Two of these plates join a cart's handlebar to its steering stem, one on each side. The stem is an upright tube of 30 mm; the bar is a 22 mm tube that lies level across the cart, its axis 70 mm behind the stem's, with the middle of each grip 186 mm from the centre. In a hard stop the rider may put 400 N downward on one grip, a console's lower edge hangs 24 mm above the bar's axis at 47 mm behind the stem's axis, and hands come near the plates all day, in rain too; the yearly need is 3,000.

The one-sided load governs. With the plates against the stem's sides, their middles are 34 mm apart. A 400 N push at 186 mm puts 400 × 186 / 34 = 2,190 N into each as a couple, plus 200 N of direct load. At 70 mm from the stem that bends the worse plate with 167 N m.

A plate 4 mm thick and 44 mm high has a section modulus of 1,290 mm³, so it sees 129 MPa, and S355 carries that well. The height also keeps the top edge 2 mm under the console.

The shape is a flat laser blank 103 mm long. A 22.2 mm hole lets the bar slide through both plates before welding, which lines it up without a separate clamp. The rear corners are rounded to 20 mm because they point at the rider. The blank is tumbled to take the edges off, and coated after welding.

The part in CadQuery (millimetres):

```python
"""Bar plate."""

import cadquery as cq

COLUMN_X = 1300
HANDLEBAR_X = 1370
HANDLEBAR_D = 22


def make_bar_plate():
    """One on each side of the stem; the handlebar is welded through both."""
    reach = HANDLEBAR_X - COLUMN_X
    return (
        cq.Workplane("XY")
        .polyline([(-12, -22), (reach + 21, -22), (reach + 21, 22), (-12, 22)])
        .close()
        .extrude(4)
        .edges("|Z and >X")
        .fillet(20)
        .edges("|Z and <X")
        .fillet(4)
        .cut(cq.Workplane("XY").center(reach, 0).circle(HANDLEBAR_D / 2 + 0.1).extrude(4))
    )


result = make_bar_plate()
```
